A drone's 6 kg battery drops in from above through a hole in the frame. This part hangs below and carries its foot. Datum: the frame's underside at the middle of the battery, x across, y aft, z up.

- The battery is 168 mm wide in x and 93 mm deep. It stands on four rubber pads 5 mm thick, at x = ±70, y = ±26, with its foot at z = -146.
- A connector 46 x 20 mm comes up through the floor at the centre, held by M4 screws at x = ±30, y = 0.
- Two guide pins are screwed on from below with M4 at x = ±50, y = 16.
- The frame has 4.5 mm holes at x = ±98, y = ±30.5.
- The head of a frame screw, 7.6 mm across and 2.2 mm high, stands under the frame at x = 94, y = 0.
- Hard landings press down with 177 N.
- Rain and spray must drain. 200 a year.

A strip bent into a wide U hangs the floor from the frame with no joints. I cut it from 2 mm 5052-H32, which takes bends of one thickness, and anodise it.

The floor's top is at z = -151, one pad below the battery. The walls stand 171 mm apart inside, 1.5 mm clear of the battery on each side. The strip is 80 mm wide, enough for all the holes.

The middles of the pads lie only 16 mm from the walls, which keeps bending in the floor small: 88 N a side x 16.5 mm gives about 37 MPa across the connector's opening.

Water runs off the floor's open front and rear edges. Each wall is cut open 46 mm wide from 18 mm above the floor up through its lip. That clears the frame screw's head, saves about 75 g and leaves two 17 mm straps a side. In the landing each strap carries 44 N. Its screw sits 11.5 mm out on the lip, which makes 45 MPa at the bend.

The model, in CadQuery:

```python
"""Battery tray. z counts from the ground, so the frame's underside lies at z = 331."""

import cadquery as cq

SIDES = (-1, 1)
CLEAR = {3: 3.4, 4: 4.5, 6: 6.6}  # clearance holes
ARM_Z = 358
SHEET = 2
FRAME_GAP = 50
LOWER_TOP, UPPER_UNDER = ARM_Z - FRAME_GAP / 2, ARM_Z + FRAME_GAP / 2
BELLY, DECK = LOWER_TOP - SHEET, UPPER_UNDER + SHEET
PAD = (16, 24, 5)
BATTERY_Z = 185
TRAY_FLOOR = BATTERY_Z - PAD[2]
GUIDES = [(s * 50, 16) for s in SIDES]
TRAY_HALF, TRAY_LIP, TRAY_W, TRAY_WINDOW = 86.5, 107, 80, (46, 198, 8)
TRAY_HOLES = [(a * 98, b * 30.5) for a in SIDES for b in SIDES]
POWER_NOSE = (46, 20, 8)
POWER_HOLES = [(s * 30, 0) for s in SIDES]


def mirrored(half):
    """A whole outline from the corners of its right half."""
    return [*half, *[(-x, z) for x, z in reversed(half)]]


inner, outer = TRAY_HALF - SHEET / 2, TRAY_HALF + SHEET / 2
profile = mirrored([
    (outer, TRAY_FLOOR - SHEET),
    (outer, BELLY - SHEET),
    (TRAY_LIP, BELLY - SHEET),
    (TRAY_LIP, BELLY),
    (inner, BELLY),
    (inner, TRAY_FLOOR),
])
tray = cq.Workplane("XZ").polyline(profile).close().extrude(TRAY_W / 2, both=True)

# Sheet bent to an inside radius of one thickness
bends = [
    (outer, BELLY - SHEET, SHEET),
    (inner, TRAY_FLOOR, SHEET),
    (inner, BELLY, 2 * SHEET),
    (outer, TRAY_FLOOR - SHEET, 2 * SHEET),
]
for s in SIDES:
    for x, z, radius in bends:
        tray = tray.edges(cq.selectors.NearestToPointSelector((s * x, 0, z))).fillet(radius)

window = (
    cq.Workplane("XY", origin=(0, 0, TRAY_WINDOW[1]))
    .box(2 * TRAY_LIP, TRAY_WINDOW[0], DECK - TRAY_WINDOW[1], centered=(True, True, False))
    .edges("|X")
    .fillet(TRAY_WINDOW[2])
)
nose = (
    cq.Workplane("XY", origin=(0, 0, TRAY_FLOOR - SHEET))
    .box(POWER_NOSE[0] + 0.6, POWER_NOSE[1] + 0.6, SHEET, centered=(True, True, False))
    .edges("|Z")
    .fillet(3)
)

result = (
    tray.cut(window)
    .cut(nose)
    .copyWorkplane(cq.Workplane("XY", origin=(0, 0, TRAY_FLOOR)))
    .pushPoints(POWER_HOLES + GUIDES)
    .hole(CLEAR[4], SHEET)
    .copyWorkplane(cq.Workplane("XY", origin=(0, 0, BELLY)))
    .pushPoints(TRAY_HOLES)
    .hole(CLEAR[4], SHEET)
)
```
